- Houses and guides the drive nut of a bed actuator, and carries its end switches. Datum: the tube's rear end, on the axis.
- Nut: 28.6 mm across, four keys 5.6 mm wide to radius 15.7 mm, at 45° to the vertical; 4.8 N m. On top a cam, 4 mm wide to radius 15.9 mm, presses the switches. Its body sweeps from 4 to 278 mm, overrun included.
- Switch board: 10 × 1.6 mm, its top 29 mm above the axis. Switches 6.4 mm wide hang below it, and their levers must reach the nut. Connectors fill the first 11 mm, down to 20 mm above the axis, and are plugged in from the side.
- Housing socket: takes 35 mm round, with a 13 mm wide ridge on top up to 35 mm high. A 4.2 mm screw crosses it 46 mm from the datum, 32.5 mm up.
- Front cap: enters the bore by 12 mm; its barbs are centred 9.3 mm from the front end, 20.8 mm up.
- No thrust. Indoors, visible. 30,000 a year.

Nearly everything asked for runs the full length, so it belongs in one extruded section of 6063-T6, sawn to 293 mm. That leaves 3 mm between the overrun nut and the cap.

The tube is 35 mm outside with a 29 mm bore. Four tracks, 6 mm wide and out to radius 16 mm, take the keys and leave 1.5 mm of wall. Each key presses with 4,800 / (4 × 15.1) = 79 N, which is light.

On top stands a channel 13 mm wide, up to 32 mm above the axis, with 1.3 mm walls. Ribs in it form a slot for the board's edges. Between them 8.6 mm stay open for the switches, and the channel opens into the bore for the levers and the nut's cam. The same channel keys the tube in its socket against turning.

Few cuts remain. The channel is milled away over the first 12.2 mm, down to 18.5 mm above the axis, to free the connectors. A 4 mm cross hole takes the barbs, and a 4.8 mm notch lets the clamp screw lock the tube lengthwise. Anodising finishes it.

CAD program (build123d, mm):

```python
"""Outer tube. z runs forward from its rear end, on the axis, and y is up.

TUBE_X, TUBE_END and CLAMP_X count from the gear housing's rear face, 47 mm behind the tube's; names in _Z are heights above the axis.
"""

import math
from functools import cache
from build123d import *

DRAFT = 0.6
CLAMP_X = 93
CLAMP_Z, CLAMP_NOTCH = 32.5, 4.8  # the screw lies in a notch of the tube
LUG_ANGLE = 45
TUBE_X, TUBE_END, TUBE_D, CHANNEL_W, CHANNEL_TOP = 47, 340, 35, 13, 32
TUBE_BORE, TRACK_W, TRACK_R, CHANNEL_WALL = 29, 6, 16, 1.3
TUBE_STEP_L, TUBE_STEP_Z = 12.2, 18.5  # the channel is cut back here, to lay the strip's headers open
STRIP_Z = 29
STRIP_RIB = 0.9
BOARD_T = 1.6
SNAP_BACK, SNAP_Z, SNAP_HOLE = 9.3, 20.8, 4


def tan(degrees):
    return math.tan(math.radians(degrees))


def outline(points, plane=Plane.XY):
    """A polygon on a plane, facing the way the plane does."""
    area = sum(a[0] * b[1] - b[0] * a[1] for a, b in zip(points, points[1:] + points[:1]))
    return plane * Face(Wire.make_polygon(points if area > 0 else points[::-1]))


def post(at, way, d, length, draft=DRAFT):
    """A boss or a core pin: d at its root, narrowing along its way."""
    plane = Plane(origin=at, z_dir=way)
    return Solid.make_cone(d / 2, d / 2 - length * tan(draft), length, plane) if draft else Solid.make_cylinder(d / 2, length, plane)


def slab(xs, ys, zs):
    (x0, x1), (y0, y1), (z0, z1) = sorted(xs), sorted(ys), sorted(zs)
    return Solid.make_box(x1 - x0, y1 - y0, z1 - z0, Plane(origin=(x0, y0, z0)))


X = Vector(1, 0, 0)
Z = Vector(0, 0, 1)
CUT, KEEP = Mode.SUBTRACT, Mode.INTERSECT


def keyhole_section(d, half, top):
    """A circle with a channel standing on it: the outline of the tube and of its socket."""
    with BuildSketch() as shape:
        Circle(d / 2)
        Rectangle(2 * half, top, align=(Align.CENTER, Align.MIN))
        fillet(shape.vertices().group_by(Axis.Y)[-1], 1.2)
        fillet([v for v in shape.vertices() if abs(abs(v.X) - half) < 0.01 and v.Y < d / 2], 1)
    return shape.face()


@cache
def tube_section():
    inner, under = CHANNEL_W / 2 - CHANNEL_WALL, STRIP_Z - BOARD_T
    with BuildSketch() as hollow:  # bore, four tracks for the nut, and the channel with the strip's slot
        with PolarLocations(TRACK_R - 2, 4, start_angle=LUG_ANGLE):
            Rectangle(6, TRACK_W)
        Circle(TRACK_R, mode=KEEP)
        Circle(TUBE_BORE / 2)
        ledge = inner - STRIP_RIB
        side = [(inner, 10), (inner, under - 1.4), (ledge, under - 1.4), (ledge, under - 0.1), (inner, under - 0.1), (inner, STRIP_Z + 0.2), (ledge, STRIP_Z + 0.2), (ledge, CHANNEL_TOP - CHANNEL_WALL)]
        add(outline(side + [(-x, y) for x, y in side[::-1]]))
        fillet(hollow.vertices(), 0.4)
    return Face(keyhole_section(TUBE_D, CHANNEL_W / 2, CHANNEL_TOP).outer_wire(), [hollow.face().outer_wire()])


@cache
def make_outer_tube():
    length = TUBE_END - TUBE_X
    with BuildPart() as tube:
        extrude(tube_section(), length, dir=Z)
        add(slab((-CHANNEL_W, CHANNEL_W), (TUBE_STEP_Z, CHANNEL_TOP + 1), (0, TUBE_STEP_L)), mode=CUT)
        add(post((-CHANNEL_W, SNAP_Z, length - SNAP_BACK), X, SNAP_HOLE, 2 * CHANNEL_W, 0), mode=CUT)
        add(post((-CHANNEL_W, CLAMP_Z, CLAMP_X - TUBE_X), X, CLAMP_NOTCH, 2 * CHANNEL_W, 0), mode=CUT)
    return tube.part


result = make_outer_tube()
```
